Last gear and output shaft of a toy robot's gearmotor; a child pushes the road wheel on and pulls it off.

Heights are from the gear room's floor, along the shaft:
- A fixed steel pin, 1.5 mm in diameter, stands on the axis and ends at 11.5, or up to 0.5 higher.
- A gear below it on the same pin ends at 5.8.
- It is driven by a glass-filled nylon pinion at 9.0 mm centre distance: 8 teeth, module 0.6, pressure angle 25°, shift +0.25, toothed up to 10.1. The reduction is 2.75:1.
- The cover's inside is at 10.5. Its plain bearing, 7.05 mm bore, ends at 13.5.
- The wheel's inner face sits at 14.7. Its hexagon socket is 5.18 mm across flats there and 5.05 at 22.0, then opens at 45° to 5.9.

Loads: 0.18 N m stalled, and 1.5 N from the floor at 19.4. Speed 146 rpm. Make 40,000 a year.

Gear, journal and snap shaft in one moulding save a joint. Acetal slides in the plain bearing, springs for the barbs and suits the nylon pinion.

The ratio gives 22 teeth of module 0.6. They are 4.1 mm wide, from 5.9 to 10.0, for 181/6.6 = 27 N of tooth force in a stall. A collar ends 0.1 mm below the cover and sets the end play.

The 6.85 mm journal has 0.2 mm of play in the bearing. A 1.57 mm bore, closed at 12.2, runs on the pin as a second support against the overhung wheel.

The hexagon is 5 mm across flats and 9 mm long, a little wider at the shoulder, so that it keeps the same 0.05 mm of play all along the socket. Its first 3.5 mm are unslit and carry the wheel; torsion there is about 8 MPa. Beyond, a 2.6 mm slit frees two legs with 0.35 mm barbs, sloped 45° on the holding side so that a hand can pull the wheel off.

A ring-shaped recess in the underside, inside the teeth, thins the body and hides the gate.

CAD program (build123d, mm):

```python
"""Output gear."""

import math
from build123d import *

DRAFT = 0.5
ANGLE_X = 40.7
WALL = 1.2
GEAR_COVER_H = 11.7
EAR_Z = 2.4
SEAM_X = ANGLE_X - EAR_Z
PLAY = 0.1
JOURNAL_D = 6.85
GEAR_BORE = 1.57
PIN_ROOM = 0.7  # over each pin's end, for the 0.5 that ISO 8734 allows on its length
AXLE_PIN_L = 18
AXLE_PIN_Z = -6.5
SHAFT_AF, SHAFT_L, SHAFT_CORE_D = 5, 9, 2
GRIP_L, SLIT_W, SLIT_Z, BARB_H, BARB_W = 7.3, 2.6, 3.5, 0.35, 2.6  # the hexagon is whole where it carries the wheel; its slit end snaps through the hub
SEAT_TAPER = 2 * GRIP_L * math.tan(math.radians(DRAFT))  # shaft and seat are so much wider at the shoulder
PRESSURE_ANGLE, SHIFT, BACKLASH = 25, 0.25, 0.08
STAGES = [(10, 38), (10, 35), (9, 27), (8, 22)]
MODULES = [0.4, 0.4, 0.5, 0.6]
WHEEL_LEVELS = [(0.5, 1), (1.8, 1.2), (3.3, 2.3), (5.9, 4.1)]
AXLE_PIN_TOP = AXLE_PIN_Z + AXLE_PIN_L + PIN_ROOM
WHEEL_X = 53
WHEEL_TURN = 11


def hexagon(across_flats, **more):
    with BuildSketch(mode=Mode.PRIVATE) as outline:
        RegularPolygon(across_flats / 2, 6, major_radius=False, **more)
    return outline.sketch


def polar(radius, degrees):
    return radius * math.cos(math.radians(degrees)), radius * math.sin(math.radians(degrees))


def turned(*profile):
    """A solid of revolution about z from its (radius, height) corners."""
    with BuildPart(mode=Mode.PRIVATE) as body:
        with BuildSketch(Plane.XZ):
            Polygon(*profile, align=None)
        revolve(axis=Axis.Z)
    return body.part


def spur(teeth, module, shift, first):
    """Involute outline with a tooth at the angle first; each flank is one arc. Pinions are shifted out and topped."""
    pitch, alpha = module * teeth / 2, math.radians(PRESSURE_ANGLE)
    base, root = pitch * math.cos(alpha), pitch + module * (shift - 1.25)
    tip = pitch + module * (shift + (0.9 if shift > 0 else 1))
    thickness = module * (math.pi / 2 + 2 * shift * math.tan(alpha)) - BACKLASH / 2
    start = max(base, root)

    def half(radius):
        angle = math.acos(min(base / radius, 1))
        return math.degrees(thickness / (2 * pitch) + math.tan(alpha) - alpha - math.tan(angle) + angle)

    flank = [(r, half(r)) for r in (start, 0.55 * start + 0.45 * tip, tip)]
    edges = []
    for k in range(teeth):
        middle, step = first + k * 360 / teeth, 360 / teeth
        rising, falling = [polar(r, middle - a) for r, a in flank], [polar(r, middle + a) for r, a in flank]
        feet = [polar(root, middle + a) for a in (-half(start), half(start), step - half(start))]
        edges += [Edge.make_three_point_arc(*rising), Edge.make_line(rising[2], falling[2]), Edge.make_three_point_arc(*falling), Edge.make_line(feet[1], feet[2])]
        if start > root:
            edges += [Edge.make_line(feet[0], rising[0]), Edge.make_line(falling[0], feet[1])]
    return Face(Wire(edges))


def gear_wheel(stage, meshes_at):
    """The driven wheel of a stage, at its level, with a gap toward its pinion."""
    teeth, (z, width) = STAGES[stage][1], WHEEL_LEVELS[stage]
    return Solid.extrude(spur(teeth, MODULES[stage], -SHIFT, meshes_at + 180 / teeth).moved(Pos(0, 0, z)), (0, 0, width))


def gear_bore(low, high):
    radius = GEAR_BORE / 2
    return turned((0, low), (radius + 0.2, low), (radius, low + 0.2), (radius, high), (0, high))


z, width = WHEEL_LEVELS[3]
collar, shoulder, journal = GEAR_COVER_H - WALL - PLAY, WHEEL_X - SEAM_X, JOURNAL_D / 2
end, flat, catch = shoulder + SHAFT_L, SHAFT_AF / 2, shoulder + GRIP_L
with BuildPart() as gear:
    add(gear_wheel(3, -WHEEL_TURN))
    add(turned((0, z + width), (journal + 1.2, z + width), (journal + 1.2, collar), (journal, collar), (journal, shoulder - 0.2), (journal - 0.2, shoulder), (0, shoulder)))
    with BuildPart():  # hexagon shaft for the wheel
        with BuildSketch(Plane.XY.offset(shoulder)):
            add(hexagon(SHAFT_AF + SEAT_TAPER))
        extrude(amount=SHAFT_L, taper=DRAFT)
        add(turned((0, shoulder), (3, shoulder), (3, end - 1), (flat - PLAY, end), (0, end)), mode=Mode.INTERSECT)
    with BuildSketch(Plane.YZ):  # two barbs: 21 degrees on, and 45 degrees off so that a hand can pull the wheel off again
        half = [(flat - PLAY, catch - PLAY), (flat + BARB_H, catch + BARB_H), (flat + BARB_H, catch + BARB_H + 0.2), (flat - PLAY, end)]
        Polygon(*half, *[(-y, level) for y, level in half[::-1]], align=None)
    extrude(amount=BARB_W / 2, both=True)
    with BuildSketch(Plane.YZ):  # the slit that lets them give
        root = shoulder + SLIT_Z + SLIT_W / 2
        Polygon((-SLIT_W / 2, root), (SLIT_W / 2, root), (SLIT_W / 2 + PLAY, end), (-SLIT_W / 2 - PLAY, end), align=None)
        with Locations((0, root)):
            Circle(SLIT_W / 2)
    extrude(amount=SHAFT_AF, both=True, mode=Mode.SUBTRACT)
    add(gear_bore(z, AXLE_PIN_TOP), mode=Mode.SUBTRACT)
    add(turned((2.2, z), (4.3, z), (4.1, z + width / 2), (2.4, z + width / 2)), mode=Mode.SUBTRACT)  # cored out under the collar; the gate lies in this recess
    add(turned((0, AXLE_PIN_TOP + WALL), (SHAFT_CORE_D / 2 - PLAY, AXLE_PIN_TOP + WALL), (SHAFT_CORE_D / 2, end), (0, end)), mode=Mode.SUBTRACT)

result = gear.part
```
